- Grips the lawn for one driven wheel of a 10.4 kg robotic mower, on slopes to 20°.
- Datum: wheel axis, and the wheel's inner face as z 0; z outward, in mm.
- Wheel: PP-GF30 rim, 38 wide, 192 across at z 38 and tapering 0.7° a side toward z 0.
- Wheel cap: 176 across, on the wheel's outer face at z 38.
- The axle must run 110 above firm ground.
- Room: wheel arch 235 across; the bumper can come to z 46.
- Load: up to 51 N of weight, and 5 N m peak torque, which is 45 N at the ground.
- Mud, sun, wet grass; both directions of travel.
- 120,000 a year.

A loose tyre could creep round the rim under 5 N m, so the tread is moulded straight onto the wheel. TPE bonds to the polypropylene rim and needs no curing.

The band is about 4.5 mm thick. It laps over the rim's outer face up to the cap, which covers the wheel's edge and keeps the band from sliding inward.

Lugs rise 9.5 mm above the band to the 110 mm running radius. They taper from about 6 mm at the root to a narrow tip, so they bite into turf and shed mud. They are symmetrical, because the wheel drives both ways.

Two rows of 20 lugs are staggered by 9°, half a pitch, so one row's lugs meet the ground between the other's. The mould parts between the rows, 20 mm from the inner face, and each row narrows away from that line. No slides are needed.

The model, in CadQuery:

```python
"""Tread."""

import math
import cadquery as cq

WHEEL_R = 110
TYRE_R, RIM_R, LUGS, LUG_ROW, WEB, TYRE_W = 100.5, 96, 20, 20, 38, 43
CAP_R = 88


def slope(degrees):
    return math.tan(math.radians(degrees))


def lug_section(z, inset=0):
    """A lug's outline at height z, moved inward by inset."""
    root, tip = TYRE_R - 2 + inset, WHEEL_R - inset
    flank = math.atan2(3.6 - 1.1, WHEEL_R - (TYRE_R - 2))

    def half_width(x):
        return 1.1 + (WHEEL_R - x) * math.tan(flank) - inset / math.cos(flank)

    reach = (0.8 - inset) * math.tan((math.pi / 2 - flank) / 2)
    x, y = tip - reach * math.cos(flank), half_width(tip) + reach * math.sin(flank)
    flat = half_width(tip) - reach
    return (
        cq.Workplane("XY", origin=(0, 0, z))
        .moveTo(root, -half_width(root))
        .lineTo(x, -y)
        .tangentArcPoint((tip, -flat), relative=False)
        .lineTo(tip, flat)
        .tangentArcPoint((x, y), relative=False)
        .lineTo(root, half_width(root))
        .close()
        .val()
    )


def lug_ring(z1, start):
    """A row of lugs from the middle of the tread to z1, narrowing by the draft."""
    inset = abs(z1 - LUG_ROW) * slope(0.6)
    lug = cq.Solid.makeLoft([lug_section(LUG_ROW), lug_section(z1, inset)], True)
    return cq.Workplane("XY").polarArray(0, start, 360, LUGS).eachpoint(lambda loc: lug.moved(loc))


def make_tread():
    edge = TYRE_R - LUG_ROW * slope(1)
    profile = [
        (RIM_R - WEB * slope(0.7), 0),
        (edge - 0.8, 0),
        (edge, 0.8),
        (TYRE_R, LUG_ROW),
        (edge, TYRE_W),
        (CAP_R + 1, TYRE_W),
        (CAP_R + 0.6, WEB),
        (RIM_R, WEB),
    ]
    tread = cq.Workplane("XZ").polyline(profile).close().revolve(360, (0, 0, 0), (0, 1, 0))
    tread = tread.faces(">Z").edges(cq.selectors.RadiusNthSelector(-1)).fillet(3.5)
    tread = tread.faces(">Z").edges(cq.selectors.RadiusNthSelector(0)).fillet(1)
    return (
        tread
        .union(lug_ring(2 * LUG_ROW - 0.5, 4))
        .union(lug_ring(1.2, 4 + 180 / LUGS))
    )


result = make_tread()
```
